The chest of a toy rhinoceros beetle needs its top: a rounded shield with a short pointed horn over the head. It goes on last and is never removed.

In mm, z from the table, y from the waist, head negative:

- Belly: rim at z 14, 31 wide. A 2 mm post, 4 tall, stands on a 3.6 shoulder at (0, -8.8), z 10.4.
- Two soft foot pads at x ±5, y -8.8, tops at z 10.7, to be held down by 0.3.
- A second 2 mm post at (0, -15), up to z 20.2, passes through the soft head's tab, whose top is at z 16.2. Trap the tab.
- The head's top slopes from z 16.2 at y -18.7 to z 17.7 at y -23.8.
- The rear body's cover starts at y 0.1.

A 67 N sideways pull on the long horn, 36 mm ahead of its post, reaches this part through the tab. Yearly need: 200,000.

Two posts, two pads and a tab all have to be caught in one downward move, so everything inside the shield points straight down. It is an ABS injection moulding with a 1.1 mm wall, parted along the rim and up the underside of the short horn.

One 4 mm tube lands on the shoulder at z 10.4 and carries a 1 mm rib out over each pad, which presses the pads by 0.3 mm. A second tube ends at z 16.2, on the tab, and locks the head in place. Both are cemented, with 0.2 mm of play on the posts.

The dome is 34.6 mm wide, so it overhangs the belly's rim by 1.8 mm a side, and its skirt is rebated to take that rim. The short horn's underside follows the slope of the head, and a cross wall closes its hollow there. Under the sideways pull I estimate only about 1.2 times the strength needed, so this is to be tested.

The part in build123d (millimetres):

```python
"""Thorax cover."""

import math
from functools import cache
from build123d import *

WALL = 1.1
GLUE_PLAY = 0.2  # on the diameter of every cemented post, pin and seat: twice the mouldings' tolerance
LEAD_IN = 0.3
BELLY_TOP = 14
PEG_LEAN = 12  # degrees rearward
PEG_FRONT = (5, -8.2)
PEG_ROW_X, PEG_ROW_Y, PEG_PITCH = 6.1, 5.4, 6.8
PEG_CENTRED_Z = 5.1  # height at which a peg, the leaning foot under a pad, stands at its place in PEGS
WEB_Z = 8.4
WEB_T = 1.6
COLLAR_H = 0.6
PIP_H = 0.7
PINCH = 0.3
PEGS = [(s * x, y) for x, y in [PEG_FRONT, *((PEG_ROW_X, PEG_ROW_Y + k * PEG_PITCH) for k in range(4))] for s in (1, -1)]
ROOT_Z = WEB_Z - COLLAR_H
ROOTS = [(x, y - (ROOT_Z - PEG_CENTRED_Z) * math.tan(math.radians(PEG_LEAN))) for x, y in PEGS]
POST_D = 2
POST_DRAFT = 0.6
TUBE_D = 4
SEAT_Z = WEB_Z + WEB_T + PIP_H - PINCH
RIB_T, RIB_PAST = 1, 1.3  # a rib stands on each foot pad and runs on past its middle
THORAX_POST = (0, ROOTS[0][1])
HORN_POST = (0, -15)
RIM_Z = 13.5
THORAX_RIM = [(0, -0.1), (4.7, -0.1), (8.9, -0.35), (13.3, -2.2), (16.3, -5.2), (17.3, -8.2), (16, -10.9), (13, -13.2), (9.9, -15.6), (7.1, -18.3),
              (5.7, -21.4), (4.4, -24.6), (2, -28.6), (0, -31.4)]
THORAX_TOP = [(0, 1), (4.5, 0.8), (8.4, -0.1), (12.1, -2.1), (14.6, -4.8), (15.3, -8), (14.3, -11.2), (12.3, -14.4), (10.3, -17.6), (8.6, -21),
              (6.9, -24.8), (4.8, -28.8), (2.2, -33.8), (0, -37.4)]
SHOULDER_RIM = [(0, -2), (8, -2.4), (13.6, -4.8), (16.3, -8), (16.6, -10.6), (15.5, -13), (13.1, -15.4), (9.8, -17.5), (5.5, -19), (0, -19.5)]
SHOULDER_CROWN = (-9, 17.6)
REBATE = [(0, -3), (9, -3), (13.4, -4.4), (15.4, -6.2), (15.9, -8.4), (14.1, -12.1), (11.6, -14.7), (8.7, -16.7), (5, -18.4), (0, -18.8)]  # takes the belly's rim
THORAX_CROWN = (-8.2, 24)
BEAK = [(-18.7, 16.3), (-23.8, 17.8), (-34, 24.6)]  # y, z: underside of the thorax's short horn, which lies over the head
THORAX_NOTCH = 26
NECK_NOTCH = 15
BEAK_W, BEAK_WALL_Y = 17, -23  # width of the cut under the short horn, and a wall that closes it over the head
TAB_T = 2.2


def inset(half, by):
    """Half an outline (from the tail to the head, both ends on the centre line), moved inward."""
    ring = [(-half[1][0], half[1][1]), *half, (-half[-2][0], half[-2][1])]
    moved = []
    for before, here, after in zip(ring, ring[1:], ring[2:]):
        along = ((Vector(here) - Vector(before)).normalized() + (Vector(after) - Vector(here)).normalized()).normalized()
        moved.append((here[0] + by * along.Y, here[1] - by * along.X))
    return moved


def contour(half, z, spacing=None):
    """A closed, symmetric, level curve through half an outline. Contours of one loft share their spacing."""
    def ring(points):
        return [Vector(x, y, z) for x, y in [*points, *((-x, y) for x, y in points[-2:0:-1])]]
    guide, run = ring(spacing or half), [0]
    for a, b in zip(guide, guide[1:] + guide[:1]):
        run.append(run[-1] + (b - a).length)
    return Wire([Edge.make_spline(ring(half), periodic=True, parameters=run)])


def dome(rim, top, crown, wall=0):
    """A dome lofted through contours that close on its crown. With a wall it is that much lower, and open below."""
    crown_y, crown_z = crown
    base, levels = RIM_Z - 0.02 * wall, []
    for angle in (0, 8, 16, 24, 32, 40, 48, 56, 64, 72, 78, 84, 88):
        rise = math.sin(math.radians(angle))
        share, blend = math.cos(math.radians(angle)) * (1 - 0.04 * rise), rise ** 2
        points = [((x + (u - x) * blend) * share, crown_y + (y + (v - y) * blend - crown_y) * share) for (x, y), (u, v) in zip(rim, top)]
        levels.append(contour(points, base + (crown_z - wall - base) * rise, rim))
    return Solid.make_loft(levels)


def tube(at, bottom, top, cored):
    """A cover's tube with a lead-in, cemented on a post of the belly and cored out above it."""
    bore, slope = (POST_D + GLUE_PLAY) / 2, math.tan(math.radians(POST_DRAFT))
    with BuildPart() as boss:
        with BuildSketch(Plane.XZ):
            Polygon((bore + LEAD_IN, bottom), (TUBE_D / 2, bottom), (TUBE_D / 2 + (top - bottom) * slope, top), (0, top), (0, cored),
                    (bore - (cored - bottom) * slope, cored), (bore, bottom + LEAD_IN), align=None)
        revolve(axis=Axis.Z)
    return boss.part.moved(Pos(*at))


def rib(at, width, length, top):
    """A drafted rib, whose lower end is level with that of the tube on the shoulder."""
    with BuildPart() as blade:
        with BuildSketch(Plane.XY.offset(SEAT_Z)):
            with Locations(at):
                Rectangle(width, length)
        extrude(amount=top - SEAT_Z, taper=-POST_DRAFT)
    return blade.part


def notch(y0, y1, width):
    """Where a cover's rim is cut back to lie on the belly."""
    return Solid.make_box(width, y1 - y0, BELLY_TOP - RIM_Z + 1, Plane((-width / 2, y0, RIM_Z - 1)))


@cache
def thorax_form(wall=0):
    """The thorax's onion, drawn out into its short horn, on its shoulders; with a wall, the room under it and the rebate for the belly's rim."""
    rim, top = inset(THORAX_RIM, wall), inset(THORAX_TOP, 1.3 * wall)
    with BuildPart() as form:
        add(dome(rim, top, THORAX_CROWN, wall))
        if wall:
            add(Solid.make_loft([contour(inset(REBATE, wall - WALL + by), z, REBATE) for by, z in ((0, RIM_Z - 0.1), (0.1, BELLY_TOP + 0.2))]))
        else:
            add(dome(SHOULDER_RIM, SHOULDER_RIM, SHOULDER_CROWN))
    return form.part


def thorax_reliefs():
    """The room under the thorax's short horn, in which the head lies, and the notches over neck and waist."""
    with BuildPart() as relief:
        with BuildSketch(Plane.YZ):
            Polygon(*BEAK, (BEAK[-1][0], RIM_Z - 1), (BEAK[0][0] + 0.1, RIM_Z - 1), align=None)
        extrude(amount=BEAK_W / 2, both=True)
        add(notch(-20, -15, NECK_NOTCH))
        add(notch(-3.6, 1, THORAX_NOTCH))
    return relief.part


@cache
def make_thorax_cover():
    crown = THORAX_CROWN[1]
    with BuildPart() as press:
        # The tube carries a rib over each foot pad
        inner, outer = TUBE_D / 2 - 0.4, PEG_FRONT[0] + RIB_PAST
        add([rib((side * (inner + outer) / 2, THORAX_POST[1]), outer - inner, RIB_T, crown) for side in (1, -1)])
        add(tube(THORAX_POST, SEAT_Z, crown, crown - WALL - 0.3))
    with BuildPart() as room:
        add(thorax_form(WALL))
        add([press.part, tube(HORN_POST, BELLY_TOP + TAB_T, crown, crown - WALL - 1)], mode=Mode.SUBTRACT)
        add(rib((0, BEAK_WALL_Y), BEAK_W, WALL, crown), mode=Mode.SUBTRACT)
    with BuildPart() as cover:
        add(thorax_form())
        add(room.part, mode=Mode.SUBTRACT)
        add(press.part.split(Plane.XY.offset(RIM_Z), Keep.BOTTOM))
        add(thorax_reliefs(), mode=Mode.SUBTRACT)
    return cover.part


result = make_thorax_cover()
```
